Six buttons on a robot each release the brake of one joint. If one is pressed by accident, an arm can fall. This part prevents that.
- It lies on a flat panel, 140 × 56 mm with round ends. The datum is the panel's centre.
- Buttons at x = -28, 0 and 28, y = ±10. Their heads are 10 mm across and stand 2 mm above the panel.
- Two M4 screws at (±63, 0) hold panel and guard together.
- A bare fingertip must still reach each button; a leaning hand, knee or cable must not press one.
- Used in welding plants by changing crews. 1,000 a year.

The buttons have to lie below the surface, so the guard is a plate thicker than they are high. At 4 mm it leaves each head 2 mm down. Anything flat that leans on the panel rests on steel.

Each button gets its own 15 mm hole. That leaves 2.5 mm round the head, enough for a fingertip to dip in. Between the two rows, 20 mm apart, a 5 mm web remains, so one finger can't press two buttons at once. A hinged flap would protect better, but it gets torn off, and then nothing is left.

The outline repeats the panel's, so there is no ledge to catch a sleeve. It is cut from S235 by laser, tumbled so that the hole edges don't scratch, and painted. The panel's own two screws hold it.

The guard hides the panel's face, and a bare one wouldn't tell which button frees which joint, so a new crew could let the wrong one fall. So each hole has the number of its joint, 6 mm high, printed in white on the paint in the 10.5 mm between the hole and the long edge: 1, 2 and 3 at y = 10, and 4, 5 and 6 at y = -10, both rows starting at x = -28. The designer of the switch board behind the panel is asked to wire its six switches in that order.

But the guard also fits turned half round, and then all six numbers stand by the wrong buttons. So it is glued to the panel as well as screwed, with a strip of epoxy between each screw and the nearest holes, clear of the buttons. Panel and guard then come off as one. Each button is tried against its number, with the arm propped, before the robot is delivered, and again whenever the switch board has been off, since that can go back turned too.

CAD program (CadQuery, mm):

```python
"""Button guard."""

import cadquery as cq

PANEL = (140, 56, 3)
GUARD_T, GUARD_HOLE = 4, 15
CLEARANCE = {3: 3.4, 4: 4.5, 5: 5.5, 6: 6.6, 8: 9, 10: 11, 12: 13.5, 16: 17.5, 20: 22}
PANEL_BOLTS = [(-63, 0), (63, 0)]
BUTTONS = [(x, y) for x in (-28, 0, 28) for y in (-10, 10)]

# Printed in white on the painted face at z = 4, 6 mm high, between each hole and the long edge:
# joints 1, 2, 3 at y = 10 and 4, 5, 6 at y = -10, both from x = -28
result = (
    cq.Workplane("XY")
    .slot2D(*PANEL[:2])
    .pushPoints(PANEL_BOLTS)
    .circle(CLEARANCE[4] / 2)
    .pushPoints(BUTTONS)
    .circle(GUARD_HOLE / 2)
    .extrude(GUARD_T)
)
```
